- Pulls the closing spring of a circuit breaker together. A crank draws the rod down through the spring, and a cap at the rod's top presses on the coils.
- Datum: the crank pin's axis at the top of its 60 mm stroke.
- Lower end: an eye whose face is 36 mm above the datum, tapped M10, 16 mm deep.
- Guide: a Ø12.2 bronze bore in a swivelling seat. Over the stroke it covers the rod from 110 to 203 mm.
- Spring: its upper end is at 354.5 mm when fitted, and 42 mm higher when free. The cap on it is 8 mm thick with a Ø12.2 bore.
- It must be possible to fit and preload the spring without a press.
- Load: 1.2 to 3 kN of pull at every operation.
- The housing's cover is 465 mm above the datum.
- 600 a year, indoors.

Since the rod is only ever pulled, it can be slim: Ø12 bright C45 bar, threaded at both ends and zinc plated. The weakest section is the Ø7.75 relief behind the lower thread, at 3000 / 47 = 64 MPa.

The lower end is an M10 stud, 15 mm long. That is 1 mm less than the eye's thread, so the rod's shoulder is drawn tight on the eye before the stud can bottom.

Above the shoulder the rod is 380 mm long, and its last 70 mm are threaded M12. This length does the work of a press. With the spring still free, 11.5 mm of thread stands above the cap, enough to start a nut, which then draws the spring down by 42 mm.

The thread begins 346 mm above the crank pin. The guide never gets beyond 203 mm, so its bronze runs only on plain bar. The top ends at 416 mm, 49 mm under the cover.

The part in FreeCAD (millimetres):

```python
"""Closing rod. z = 0 is its shoulder, which lies 36 above the brief's datum, the crank pin's axis."""

import math

import FreeCAD as App
import Part
from FreeCAD import Vector


def polar(r, degrees, about=(0, 0)):
    return about[0] + r * math.cos(math.radians(degrees)), about[1] + r * math.sin(math.radians(degrees))


PITCH = {3: 0.5, 4: 0.7, 5: 0.8, 6: 1, 8: 1.25, 10: 1.5, 12: 1.75, 14: 1, 16: 2}  # ISO 261 coarse, but M14 fine
CAM = (105, 378)
CLOSING_THROW = 30
CLOSING_PIN, CLOSING_SEAT, CLOSING_SPRING_L = polar(CLOSING_THROW, 90, CAM), (CAM[0], 530), 220
ROD_D = 12
ROD_STUD = 15
ROD_OVER = 62
SWIVEL_H = 25
EYE_L = 36
CLOSING_TOP = math.dist(CLOSING_PIN, CLOSING_SEAT) + SWIVEL_H / 2 + CLOSING_SPRING_L  # from a rod's pin to the upper end of its spring


def turned(corners):
    """Revolves corners (r, z) about z."""
    points = [Vector(x, 0, z) for x, z in corners]
    face = Part.Face(Part.makePolygon(points + [points[0]]))
    return face.revolve(Vector(0, 0, 0), Vector(0, 0, 1), 360)


def stud_end(d, shoulder, tip):
    """Corners of a threaded end with its chamfer and relief, from the axis at its tip to the shoulder."""
    s, root, step = math.copysign(1, shoulder - tip), d / 2 - 0.75 * PITCH[d], 0.75 * PITCH[d]
    relief = shoulder - s * 2 * PITCH[d]
    return [(0, tip), (root, tip), (d / 2, tip + s * step), (d / 2, relief), (root, relief), (root, shoulder)]


end = round(CLOSING_TOP) - EYE_L + ROD_OVER

r = ROD_D / 2
rod = turned([*stud_end(10, 0, -ROD_STUD), (r, 0), (r, end - 1.2), (r - 1.2, end), (0, end)])

result = rod
Part.show(result)
```
